- Purpose: hold the springs that help a robot's shoulder motor carry the arm. It swings on two pins as the arm leans.
- Datum: the pins' axis, with x along the pull rod. The pins are Ø40 and reach from y ±199.8 in to ±175.3. They run in flanged bushes, 44 outside, 22 long, flange 2.5. The frame's ears stand at y ±204.
- Four nested springs, outside diameters 338, 272, 214 and 164, bear at x 343, 358, 368 and 376. Together they push with up to 39 kN.
- A piston of Ø340 squeezes them. Its back comes to x −150.
- The rod runs in a guide tube of Ø70, pressed in at the front. The rod's eye comes back to x 418.
- Springs go in from the rear, which a cover then closes against water.
- It weighs too much to lift by hand.
- 1,000 a year.

The springs push on the front wall and the pins hold the middle, so the can between them is in tension. With a 348 bore and a 12 mm wall that is 39,000 / 13,600 = 3 MPa. Strength does not set this wall. The end wall and the pin bosses need the metal.

I cast it in ductile iron, in sand, with one core for the whole inside. The end wall is stepped, so that each spring has its own seat and a wall round it that centres it. The bore clears the piston by 4 mm all round.

The bosses for the pins are faced at y ±197. With the bush's 2.5 flange, that leaves 0.3 of side play at each pin's shoulder. The front narrows to a nose with a 70 bore, 55 long, for the guide tube. It ends at x 400, short of the rod's eye. The raw nose is Ø98.5 there, so the cut that faces it is Ø104. One of Ø96 would leave a sharp ridge round the edge, 1.7 high. The rear is fully open, with a rim of Ø386 that takes twelve M8 cover screws. A lug on top has an M12 thread for a lifting eye. The eye's Ø30 collar cannot seat on the raw top, whose flat is only 16 wide and falls 1 mm to each side. So the top is milled flat 5 mm lower, at 210 above the axis, and the thread is cut 22 deep from there. That makes the flat 33 wide, which still holds the collar if the casting is 1 mm low.

The part in CadQuery (millimetres):

```python
"""Balancer housing."""

from math import cos, dist, radians, sin, tan
import cadquery as cq

PITCH = {3: 0.5, 4: 0.7, 5: 0.8, 6: 1, 8: 1.25, 10: 1.5, 12: 1.75, 16: 2, 20: 2.5, 24: 3}
POINT = tan(radians(20))  # cone of a 140 degree drill
STOCK = 3  # on cast faces that are machined
LEAD = 1  # lead-in chamfers
CENTRE = (0, 0)


def ring(diameter, count, start=0):
    """Points of a bolt circle."""
    angles = [radians(start + 360 * k / count) for k in range(count)]
    return [(diameter / 2 * cos(a), diameter / 2 * sin(a)) for a in angles]


def section(points):
    """The face inside (x, z) points; a third number rounds that corner."""
    face = cq.Face.makeFromWires(cq.Wire.makePolygon([(p[0], 0, p[1]) for p in points], close=True))
    for x, z, r in (p for p in points if len(p) == 3):
        corner = min(face.Vertices(), key=lambda v: dist(v.toTuple(), (x, 0, z)))
        face = face.fillet2D(r, [corner])
    return face


def turned(points):
    """A profile of (radius, x) revolved about the X axis."""
    face = section([(x, -r, *corner) for r, x, *corner in points])
    return cq.Workplane("XY").add(face).revolve(360, (0, 0, 0), (1, 0, 0))


def tap(d, depth):
    """The room of a tapped hole, down from the origin."""
    core, drilled = (d - PITCH[d]) / 2, depth + 2 * PITCH[d]
    return (
        cq.Workplane("XZ")
        .polyline([(0, 0), (d / 2, 0), (d / 2, -depth), (core, -depth), (core, -drilled), (0, -drilled - core * POINT)])
        .close()
        .revolve(360, (0, 0, 0), (0, 1, 0))
        .val()
    )


TRUNNION_BUSH = (40, 44, 22)
CAN = (174, 186, 193, -160, 352, 400)  # radii: bore, outside, rim; x: rear face, shoulder, nose
GUIDE = 70
GUIDE_FOOT = 345
CAN_SCREWS = ring(367, 12, 15)
SPRINGS = {"Outer spring": (27, 338, 4.5, 590, 343), "Second spring": (23, 272, 6, 605, 358), "Third spring": (20, 214, 8, 600, 368), "Inner spring": (16, 164, 11.25, 605, 376)}
TRUNNION_FACE = 197
CAN_LUG = (115, 16, 215)  # lifting lug: x, half thickness, top as cast
EYE_SEAT = 210  # milled on the lug, low enough for the flat to hold the eye's collar, 30 across
CAN_VENTS, CAN_VENT_TOP = ring(300, 4, 45), 369  # blanked: the rod changes the pressure in the shut can by only 1%

bore, outside, rim, rear, shoulder, nose = CAN
lug_x, lug_half, lug_top = CAN_LUG


def can_body():
    steps = [(outside, shoulder, 12), (166, shoulder + 4, 3), (162, shoulder + 16, 6), (130, shoulder + 21, 3), (126, shoulder + 30, 4), (92, shoulder + 35, 2), (88, shoulder + 41, 3), (50, shoulder + 47, 1), (47, nose + STOCK)]
    body = turned([(0, rear), (rim, rear), (rim, rear + 28, 4), (outside, rear + 36, 6), *steps, (0, nose + STOCK)])

    # trunnions, with draft and a fillet where they meet the can
    height = TRUNNION_FACE - 150
    trunnion = cq.Workplane(
        obj=cq.Solid.makeCone(46, 46 - height * tan(radians(2)), height, cq.Vector(0, 150, 0), cq.Vector(0, 1, 0))
    )
    body = (
        body.union(trunnion)
        .union(trunnion.rotate((0, 0, 0), (1, 0, 0), 180))
        .edges("not(%LINE or %CIRCLE)")
        .fillet(8)
    )

    # lifting lug, drafted both ways from its middle
    outlines = []
    for side in (-1, 0, 1):
        x0, x1, top = lug_x - 18 + abs(side), lug_x + 18 - abs(side), lug_top - abs(side)
        face = section([(x0, 160, 10), (x1, 160, 10), (x1, top, 10), (x0, top, 10)])
        outlines.append(face.outerWire().moved(cq.Location((0, side * lug_half, 0))))
    return body.union(cq.Workplane(obj=cq.Solid.makeLoft(outlines, True)))


def can_core():
    """The inside of the can, with the guide's seat and the faced nose."""
    springs = list(SPRINGS.values())
    steps = [p for wider, (_, d, _, _, seat) in zip(springs, springs[1:]) for p in ((d / 2 + 4, wider[4]), (d / 2 + 3, seat))]  # each centres a spring
    guide = [(GUIDE / 2, GUIDE_FOOT), (GUIDE / 2, nose - LEAD), (GUIDE / 2 + LEAD, nose)]
    return turned([(0, rear - 64), (bore, rear - 60), (bore, springs[0][4], 4), *steps, (50, springs[-1][4], 4), (48, GUIDE_FOOT), *guide, (52, nose), (52, nose + STOCK + 2), (0, nose + STOCK + 2)])


part = can_body().cut(can_core())

# core vents
part = (
    part.copyWorkplane(cq.Workplane("YZ", origin=(CAN_VENT_TOP + 2, 0, 0)))
    .pushPoints(CAN_VENTS)
    .cboreHole(6.75, 8, 16, depth=CAN_VENT_TOP + 2 - (nose - 58))
)

# cover screws
cover_screw = tap(8, 17)
part = (
    part.copyWorkplane(cq.Workplane(cq.Plane((rear, 0, 0), (0, 1, 0), (-1, 0, 0))))
    .pushPoints(CAN_SCREWS)
    .cutEach(lambda at: cover_screw.moved(at), True)
)

# trunnion bores
for plane, side in (("XZ", -1), ("ZX", 1)):
    part = (
        part.copyWorkplane(cq.Workplane(plane, origin=(0, side * TRUNNION_FACE, 0)))
        .pushPoints([CENTRE])
        .cskHole(TRUNNION_BUSH[1], TRUNNION_BUSH[1] + 2 * LEAD, 90, depth=TRUNNION_FACE - (bore - 4))
    )

# eye seat and lifting eye
eye = cq.Workplane("XY", origin=(lug_x, 0, EYE_SEAT))
part = part.cut(eye.circle(26).extrude(2 * STOCK))
part = part.cut(cq.Workplane(obj=tap(12, 22).moved(cq.Location((lug_x, 0, EYE_SEAT)))))

result = part
```
